- Carries the lift-out goods bin of a delivery robot, and keeps it under its lid's seal. 100 a year.
- Datum: the deck's top face; x from the robot's middle, y rearward.
- Stands on six posts, 20 mm high with M3 threads, at x ±95 and y −110, 20 and 165.
- The bin's foot is 275 × 322 mm, centred at (0, 27.5), with 8 mm rounding along its lower edge. It may shift 2 mm at most, and lifts straight out.
- Bin and goods weigh 22 kg.
- Below, a swinging bar reaches 18.1 mm high. Its fixed 16 mm post, at (0, 115), reaches 21.3 mm.
- A fuse cover, 144 × 124 mm, must rise past the tray with its centre at (0, −63).
- Damp air and some splashes.

The tray must hold 22 kg flat and yet let a post and a fuse cover through. I fold it from 2.28 mm 5052 sheet, which takes the bends without cracking and needs no coating here.

Four flanges stand 2 mm off the bin's foot. They rise 13.7 mm above the tray's floor, so they meet the straight wall above the bin's 8 mm rounding. They stop short of the corners, so each is a plain bend.

The front window is 150 × 130 mm, 3 mm clear of the fuse cover all round. A second, 80 mm wide, clears the post. Two more, beside it, only save weight. All leave solid sheet over the six posts, each of which carries about 36 N if the load is even. The screws are countersunk, so that the bin rests on the sheet and not on their heads.

CAD program (build123d, mm):

```python
"""Bin tray. Carries the bin's floor, and locates its foot between four flanges. The fuse cover comes out through its front window.
Heights here run from the ground: the deck's top face lies at z = 208.28."""

from build123d import *

Z = Vector(0, 0, 1)
BOTH = (1, -1)


def paired(*points):
    """Each point and its mirror image across the middle."""
    return [(s * u, v) for u, v in points for s in BOTH]


SHEET = 2.28
BEND_R = SHEET
CLEAR = {3: 3.4, 4: 4.5, 5: 5.5, 6: 6.6, 12: 12.3, 16: 16.2, 22: 22.3}
COUNTERSINK = {3: 6.7, 4: 9, 6: 13.4}  # ISO 10642
ROCKER_PIVOT = (15, 130)
TUB_Z = (80, 205)
GASKET_SET = 1
DECK_Z = TUB_Z[1] + GASKET_SET
DECK_TOP = DECK_Z + SHEET
FUSE_Y = -85
FUSE_COVER = (144, 124)
FUSE_COVER_SLIDE = 22
ROD_L = 100
BAR_Y = ROCKER_PIVOT[0] + ROD_L
BIN_X = 149
BIN_Y = (-145, 200)
BIN_PLAY, BIN_POST, BIN_POSTS = 2, 20, paired(*[(95, y) for y in (-110, 20, 165)])  # shims on the posts set the lid seal's squeeze
BIN_TRAY_Z, BIN_TRAY_WINDOWS = DECK_TOP + BIN_POST, [((s * 58, s * 112), (40, 145), 10) for s in BOTH]
BIN_Z, BIN_MID, BIN_L = BIN_TRAY_Z + SHEET, sum(BIN_Y) / 2, BIN_Y[1] - BIN_Y[0]


def folded(points):
    """The section of a sheet with square bends: one face runs through the points, the metal lies to their left."""
    spots = [Vector(p) for p in points]
    lefts = [Z.cross((b - a).normalized()) * SHEET for a, b in zip(spots, spots[1:])]
    others = [spots[0] + lefts[0], *(p + a + b for p, a, b in zip(spots[1:], lefts, lefts[1:])), spots[-1] + lefts[-1]]
    with BuildSketch() as section:
        Polygon(*spots, *others[::-1], align=None)
        for spot, other, a, b in zip(spots[1:], others[1:], lefts, lefts[1:]):
            outer, inner = (spot, other) if a.cross(b).Z > 0 else (other, spot)
            fillet(section.vertices().sort_by_distance(inner)[0], BEND_R)
            fillet(section.vertices().sort_by_distance(outer)[0], BEND_R + SHEET)
    return section.sketch


def rounded(points, radius):
    with BuildSketch() as outline:
        Polygon(*points, align=None)
        fillet(outline.vertices(), radius)
    return outline.sketch


def pad(us, vs, radius):
    """A rounded rectangle between two values on each axis."""
    return rounded([(us[0], vs[0]), (us[1], vs[0]), (us[1], vs[1]), (us[0], vs[1])], radius)


def either(half, middle=0):
    return middle - half, middle + half


inset = 11.5 - BIN_PLAY - SHEET
xs, ys, low, top = either(BIN_X - inset), either(BIN_L / 2 - inset, BIN_MID), BIN_TRAY_Z, BIN_TRAY_Z + 16
with BuildPart() as tray:
    for plane, (a, b), (c, d) in ((Plane.XZ.offset(-BIN_MID), xs, ys), (Plane.YZ, ys, xs)):
        with BuildSketch(plane):
            add(folded([(a, top), (a, low), (b, low), (b, top)]))
        extrude(amount=(d - c) / 2 - 30, both=True)
    with BuildSketch(Plane.XY.offset(low)):
        with Locations((0, FUSE_Y + FUSE_COVER_SLIDE)):
            RectangleRounded(FUSE_COVER[0] + 6, FUSE_COVER[1] + 6, 5)
        add(pad(either(40), (BIN_MID, BAR_Y + 45), 10))
        add([pad(*window) for window in BIN_TRAY_WINDOWS])
    extrude(amount=SHEET, mode=Mode.SUBTRACT)
    with Locations(*[(*at, BIN_Z) for at in BIN_POSTS]):
        CounterSinkHole(CLEAR[3] / 2, COUNTERSINK[3] / 2, SHEET, counter_sink_angle=90)

result = tray.part
```
